A small ram tilts a solar panel by pushing on this crosspiece under it. The crosspiece lies against two rails, 144.8 mm to each side of the panel's middle, and is held by 4.8 mm screws that pass through them into the panel's frame. The ram's clevis has a flat base, 29.5 mm across the crosspiece and 25.4 mm along it, fixed by two M5 bolts 15 mm apart across the crosspiece, 72 mm from the middle towards the hinge; its pin lies 20 mm below the crosspiece. Should the panel jam fully tilted, the ram's 750 N act as 640 N square to the panel and 380 N towards the hinge side. The rover is used in dry weather, and two of these are made a year.

Bending at the clevis decides everything. The square push gives 640 × 72.8 × 216.8 / 289.6 = 35 Nm, and the sideways push at the pin adds about 2 Nm.

Both M5 holes lie in that same section. A bar 27.4 mm wide keeps 27.4 − 2 × 5.3 = 16.8 mm there. At 8 mm thick that is 179 mm³ and about 210 MPa, which 6061-T6 holds. At 6 mm it would be about 370 MPa, and the bar would yield.

The clevis's flat base overhangs the bar by only 1 mm on each side, so it is well backed. The bar is 315 mm long with 3 mm corners, laser-cut from plate, and its four 5.3 mm holes are drilled in a jig. It stays flat, so no bend weakens it. Its edges are filed by hand.

CAD program (build123d, mm):

```python
"""Ram bar."""

from collections import namedtuple
from build123d import *

TUBE = 25.4
HALF = TUBE / 2
CLEAR = {3: 3.4, 4: 4.5, 5: 5.3, 6: 6.6, 8: 8.4, 10: 10.2, 12: 12.2}  # hole for each bolt
SIDES = (-1, 1)
PLATE_T = 8
DECK_OUT = 157.5
DECK_IN = DECK_OUT - HALF
PANEL = (907, 315, 24)
PANEL_Z = 493.7
CARRIER_HIGH = 12.7
CARRIER_Z = PANEL_Z - CARRIER_HIGH
CLEVIS_PIN = 20
CLEVIS_BOLT = 7.5
RAM_BAR_T = PLATE_T
ROLL_RAM_X = -90
ROLL_EYE = Vector(ROLL_RAM_X, -72, CARRIER_Z - RAM_BAR_T - CLEVIS_PIN)
FROM_ZERO = (Align.CENTER, Align.CENTER, Align.MIN)
UP = (0, 0, 1)
DOWN = (0, 0, -1)
FAR = (0, 1, 0)
REAR = (1, 0, 0)
Drilled = namedtuple("Drilled", "at way d depth tapped", defaults=[False])


def facing(at, way, spin=0):
    """A place whose z axis points along way."""
    across = REAR if abs(Vector(way).normalized().X) < 0.9 else FAR
    return Plane(at, x_dir=across, z_dir=way).location * Rot(0, 0, spin)


def drill(holes):
    """Cuts a list of holes into the part being built."""
    for d, depth in sorted({(h.d, h.depth) for h in holes}):
        with Locations(*[facing(h.at, h.way) for h in holes if (h.d, h.depth) == (d, depth)]):
            Cylinder(d / 2, depth, align=FROM_ZERO, mode=Mode.SUBTRACT)


def both(*xs):
    return [i * x for x in xs for i in SIDES]


RAM_BAR_HOLES = [Drilled((*p, RAM_BAR_T), DOWN, CLEAR[5], RAM_BAR_T) for p in [*[(x, 0) for x in both(DECK_IN)], *[(ROLL_EYE.Y, y) for y in both(CLEVIS_BOLT)]]]


def ram_bar_outline():
    with BuildSketch(mode=Mode.PRIVATE) as shape:
        RectangleRounded(PANEL[1], TUBE + 2, 3)
    return shape.face()


face = ram_bar_outline()
t = RAM_BAR_T
holes = RAM_BAR_HOLES

with BuildPart() as part:
    extrude(face, t, dir=UP)
    drill(holes)

result = part.part
```
